This plate joins an exoskeleton's spine to the wearer's back padding and shoulder straps. Datum: midway between the lower two mounting screws; x sideways, y up.

Behind it, two saddles on the spine take M4 screws at x = ±18, y = 0 and 86. A strip 46 mm wide lies between saddles and plate, with four upright slots for webbing, 3.5 × 29.5 mm, centred at x = ±14, y = -32 and 43; the plate must leave them open. In front is a foam pad.

Two shoulder straps, 38 × 1.5 mm, arrive from above and outside at 52° to the horizontal and end at about (±40, 76). A clamping bar for each end takes an M4 screw at (±52, 94).

If the hip drives lose power, the straps hold the load's 65 N m about a hip axis 0.52 m lower: 125 N in all. Sweat and rain. 100 a year.

A flat part with slots and holes suits laser cutting, which needs no tool at 100 a year. I choose 3 mm 5052 for its resistance to sweat. It is tumbled so that the slot edges don't cut the webbing, then powder coated.

The outline is 132 mm wide and 199 high, narrower at top and bottom, to spread the pressure over the pad.

Each strap turns through a slot 3.5 mm wide, which still passes the 1.5 mm webbing after coating. The slots slant at 38°, square to the straps' pull, so that the webbing loads its whole width and doesn't bunch at one end. Below each is a spare slot, 9 mm further along the strap's line and 4 mm outward along the slot. The four upright slots match the strip's. All six screw holes are 4.5 mm, clearance for M4.

The model, in build123d:

```python
"""Back plate."""

import math
from functools import cache
from build123d import *

CLEARANCE = {2: 2.2, 2.5: 2.9, 3: 3.4, 4: 4.5, 5: 5.5}
SADDLES = (302, 388)
SADDLE_SCREWS = 36
PLATE_T = 3
PLATE_EDGE = [(47, 243, 4), (66, 262, 4), (66, 392, 8), (46, 442, 6)]
STRAP_SLOT, STRAP_SLANT, SLOT_W, SPARE_SLOT = (40, 378), 38, 3.5, (4, 9)  # a second slot lies so far along the first, and under it
WEBBING_SLOTS = [(14, 270), (14, 345)]
STRAP_SCREW = (52, 396)
SHOULDER_W = 38


def polar(r, degrees):
    return r * math.cos(math.radians(degrees)), r * math.sin(math.radians(degrees))


def rounded(points):
    """A face through (x, y) or (x, y, corner radius)."""
    spots, arcs = [Vector(*p[:2]) for p in points], []
    for k, p in enumerate(points):
        here, r = spots[k], p[2] if len(p) > 2 else 0
        back, on = (spots[k - 1] - here).normalized(), (spots[(k + 1) % len(spots)] - here).normalized()
        half = math.radians(back.get_angle(on)) / 2
        arcs.append([here + back * (r / math.tan(half)), here + (back + on).normalized() * (r / math.sin(half) - r), here + on * (r / math.tan(half))] if r else [here])
    return closed(arcs)


def wrapped(circles):
    """The face that a band encloses which runs anticlockwise round (x, y, radius)."""
    ways = []
    for a, b in zip(circles, circles[1:] + circles[:1]):
        ways.append(math.degrees(math.atan2(b[1] - a[1], b[0] - a[0]) - math.acos((a[2] - b[2]) / math.dist(a[:2], b[:2]))))
    turns = [(ways[k - 1], (ways[k] - ways[k - 1]) % 360) for k in range(len(circles))]
    return closed([[Vector(x, y) + Vector(polar(r, start + f * turn)) for f in ((0, 0.5, 1) if r else (0,))] for (x, y, r), (start, turn) in zip(circles, turns)])


def closed(arcs):
    edges = []
    for arc, following in zip(arcs, arcs[1:] + arcs[:1]):
        if len(arc) == 3:
            edges.append(Edge.make_three_point_arc(*arc))
        if (arc[-1] - following[0]).length > 1e-6:
            edges.append(Edge.make_line(arc[-1], following[0]))
    face = Face(Wire(edges))
    return face if face.normal_at().Z > 0 else -face


def both_sides(half):
    """An outline from its right half."""
    return half + [(-p[0], *p[1:]) for p in half[::-1]]


def chamfered(profile):
    """The corners of a turned profile of (radius, z) or (radius, z, chamfer)."""
    out = []
    for k, p in enumerate(profile):
        near = (profile[k - 1], profile[(k + 1) % len(profile)])
        out += [tuple(p[i] + (q[i] - p[i]) * p[2] / math.dist(p[:2], q[:2]) for i in (0, 1)) for q in near] if len(p) > 2 else [p]
    return out


def section(profile):
    return Plane.XZ * rounded(chamfered(profile))


def drilled(places, d, depth, point=False):
    """Holes down from each place; with point, they end in a drill's cone."""
    tip = d / 2 / math.tan(math.radians(59)) * point
    with Locations(*places):
        add(Solid.revolve(section([(0, 0), (d / 2, 0), (d / 2, -depth), (0, -depth - tip)]), 360, Axis.Z), mode=Mode.SUBTRACT)


def layer(face, z0, z1, mode=Mode.ADD, plane=Plane.XY):
    """A face or sketch extruded between two heights over a plane."""
    extrude(plane.offset(z0) * face, amount=z1 - z0, dir=plane.z_dir, mode=mode)


def slot(a, b, width):
    return wrapped([(*a, width / 2), (*b, width / 2)])


CUT = Mode.SUBTRACT
PLATE_HOLES = [Pos(j * SADDLE_SCREWS / 2, y, PLATE_T) for y in SADDLES for j in (1, -1)]
STRAP_HOLES = [Pos(j * STRAP_SCREW[0], STRAP_SCREW[1], PLATE_T) for j in (1, -1)]
ALONG_SLOT, OFF_SLOT = Vector(polar(1, -STRAP_SLANT)), Vector(polar(1, 90 - STRAP_SLANT))


def slanted(centre, length, side=1):
    """The ends of a line along the right (1) or left (-1) strap slot."""
    return [(side * p.X, p.Y) for p in (Vector(centre) + ALONG_SLOT * (j * length / 2) for j in (-1, 1))]


def webbing_slots(z):
    for j in (1, -1):
        for x, y in WEBBING_SLOTS:
            layer(slot((j * x, y - 13), (j * x, y + 13), SLOT_W), 0, z, CUT)


@cache
def make_back_plate():
    """Flat, z toward the wearer. The brief's datum, midway between the lower two mounting screws, is at y = 302 here."""
    with BuildPart() as plate:
        layer(rounded(both_sides(PLATE_EDGE)), 0, PLATE_T)
        for j in (1, -1):
            for centre in (Vector(STRAP_SLOT), Vector(STRAP_SLOT) + ALONG_SLOT * SPARE_SLOT[0] - OFF_SLOT * SPARE_SLOT[1]):
                layer(slot(*slanted(centre, SHOULDER_W, j), SLOT_W), 0, PLATE_T, CUT)
        webbing_slots(PLATE_T)
        drilled(PLATE_HOLES + STRAP_HOLES, CLEARANCE[4], PLATE_T)
    return plate.part


result = make_back_plate()
```
